Design the push button of a wooden desk ornament. It is the only control, and the part that every owner touches. The datum is the flat outer face of the wooden base; "in" is behind it.

- It moves in a hole 10.8 mm across, through a 5 mm wall.
- It fits on a switch stem 2.5 mm across, whose end stands 1 mm outside the face when the switch is out.
- The switch's body begins 6 mm in. The edge of the board that carries it begins 5.5 mm in, and lies 2 to 3.6 mm below the stem's axis. The stroke is 2 mm, and the button must touch neither.
- It must still stand clear of the face when pressed, so that a finger finds it.
- A thumb may push with 50 N.
- Dry hands, indoor air; 1,200 a year.

A button that is touched every day should feel solid and wear well, so this one is turned from brass C360, which machines quickly, and then polished.

It is 10 mm across, which leaves 0.4 mm all round in the hole, and 7.5 mm long. Released, it stands 4.5 mm out of the face; pressed, 2.5 mm. Its inner end lies 3 mm behind the face, so after the 2 mm stroke it is still 1 mm short of the switch's body and 0.5 mm short of the board's edge.

The bore is 2.6 mm across and 4 mm deep. The stem's end meets its floor, so the thumb's 50 N passes straight into the stem, at 50/4.9 = 10 MPa, and the glue only has to keep the button from falling off. Both outer edges have a 0.4 mm chamfer, so that neither finger nor wood meets a sharp corner.

The model, in OpenSCAD:

```openscad
// Button. Its inner end lies at z = 0, which is 3 mm behind the base's face when released; +z points out of the face.

$fn = 96;

BASE_W = 96;
OVAL_W = 110;
FLAT_Y = BASE_W - OVAL_W / 2;
WALL = 5;
BOARD_FRONT = FLAT_Y - WALL - 0.5;
STEM_L = 7;
SWITCH_FRONT = BOARD_FRONT - 0.5;
BUTTON_D = 10;
BUTTON_L = 7.5;
BUTTON_PROUD = 4.5;
BUTTON_BORE = 2.6;
BUTTON_CHAMFER = 0.4;
BUTTON_GRIP = SWITCH_FRONT + STEM_L - (FLAT_Y + BUTTON_PROUD - BUTTON_L);
eps = 0.01;

module chamfered_cylinder(d, h, c) {
    r = d / 2;
    rotate_extrude()
        polygon([[0, 0], [r - c, 0], [r, c], [r, h - c], [r - c, h], [0, h]]);
}

module button() {
    difference() {
        chamfered_cylinder(BUTTON_D, BUTTON_L, BUTTON_CHAMFER);
        translate([0, 0, -eps])
            cylinder(d = BUTTON_BORE, h = BUTTON_GRIP + eps);
    }
}

button();
```
